Small hydraulic cylinders work a robot's claw, and each has an eye that must hinge between two steel lugs. Design the hinge pin.

Measured from the outer face of the first lug, the lugs take up 0 to 12 mm and 38 to 50 mm, with Ø16 reamed holes. The eye between them is 25 mm wide and also bored to 16. It turns by some tens of degrees at each grip.

A cylinder pushes with up to 26 kN: a 40 mm bore at 207 bar. The pin must not work its way out under jolts. A fitter should get it out with hand tools from one side, with no more than 10 mm standing out beyond either lug. Scale and oil mist reach it. Four go into each robot, 48 a year.

Bending decides the material. Each lug takes 13 kN, and between the middle of a lug and the middle of half the eye lie 12.75 mm, so the moment is 166 Nm. On a pin of 15.94 mm that is about 417 MPa. S355 would yield, so I use toughened 42CrMo4. Shear is only 65 MPa.

The pin is turned from bar, with a 3 mm head of Ø22 against the first lug. Beyond the second lug a groove of Ø12 takes a standard spring clip, which comes off with a screwdriver. The groove lies outside the lugs, where the pin carries no load. 3.2 mm of shank, with its chamfer, stays behind it to back the clip.

The end has a small centre hole, so the tailstock can hold the slim shank while it is turned. Zinc plating keeps rust from locking it in its holes.

CAD program (FreeCAD, mm):

```python
"""Lug pin."""

import math
import FreeCAD as App
import Part
from FreeCAD import Vector

LEAD = 1
CENTRE_HOLE = 3  # its depth, in pins that are turned on the tailstock


def centred(z):
    """Two points of a turned profile: a centre hole of 60 degrees in the end face at z."""
    return [(CENTRE_HOLE * math.tan(math.radians(30)), z), (0, z - CENTRE_HOLE)]


def spin(*profile):
    """Revolves (radius, z) points about the z axis."""
    points = [Vector(x, 0, z) for x, z in profile]
    face = Part.Face(Part.makePolygon(points + points[:1]))
    return face.revolve(Vector(0, 0, 0), Vector(0, 0, 1), 360)


def groove(radius, z, depth, width=6):
    """Four points of a turned profile that runs toward +z: the clip's groove, sunk to radius + depth."""
    return [(radius, z - width / 2), (radius + depth, z - width / 2), (radius + depth, z + width / 2), (radius, z + width / 2)]


SMALL_PIN = 16
TIP_T = 12
LUG_GAP = 13
grip = 2 * (LUG_GAP + TIP_T)

r = (SMALL_PIN - 0.06) / 2
part = spin((0, -3), (10.5, -3), (11, -2.5), (11, 0), (r, 0), *groove(r, grip + 1.05, 6 - r, 1.5), (r, grip + 4), (r - LEAD, grip + 5), *centred(grip + 5))

result = part
Part.show(result)
```
